- Job: hold a rubber buffer where it stops a waterjet's bridge at the end of its floor rail.
- Datum: the inner face of a steel end bracket, 12 mm thick. The post stands square on it.
- The bridge's saddle must meet the buffer 225 mm from that face. The saddle's edge is 25 mm thick and centred on the post within 1 mm.
- Buffer: 40 mm diameter, 35 mm long, with an M8 stud 10 mm long.
- Normal worst push: 2.4 kN from a stalled drive.
- Fault: 900 kg arrives unbraked at 600 mm/s. If the buffer gives 15 mm, the peak is about 22 kN.
- Damp air with garnet dust, behind bellows.
- 160 a year.

The saddle must stop 225 mm out and the buffer takes 35, so the post is 190 mm long. The push is almost central, which makes it a plain strut.

Round mild steel bar of 30 mm has 707 mm² of section. Even the 22 kN fault loads it to only 34 MPa, at the threaded end. The bar also leaves a broad shoulder behind the 40 mm buffer, so the rubber is backed over about half its face.

The bar is sawn square and welded to the bracket by its plain end. That needs no flange and no screws. The other end has an M8 thread 16 mm deep, so the buffer's 10 mm stud can't bottom before the rubber seats. A worn buffer unscrews by hand. Paint protects the steel after welding.

The part in CadQuery (millimetres):

```python
"""Buffer post."""

import cadquery as cq

Y_RANGE = (-2000, 1230)
BRIDGE_Y = 1705
PITCH = {3: 0.5, 4: 0.7, 5: 0.8, 6: 1, 8: 1.25, 10: 1.5, 12: 1.75, 16: 2, 20: 2.5}
BASE_Y0 = -365
END_GAP = 200
BUFFER_L = 35
LEG_MID = 235
SADDLE_HALF = 280


def tapped(body, face, m, depth):
    """A blind tapped hole, drilled three pitches deeper than its thread."""
    pitch = PITCH[m]
    body = body.faces(face).workplane().hole(m, depth)
    return body.faces(face).workplane().hole(m - pitch, depth + 3 * pitch)


Y_POST = BRIDGE_Y + LEG_MID - SADDLE_HALF + Y_RANGE[0] - BASE_Y0 + END_GAP - BUFFER_L

post = cq.Workplane("XY").circle(30 / 2).extrude(Y_POST)
post = tapped(post, ">Z", 8, 16)

result = post
```
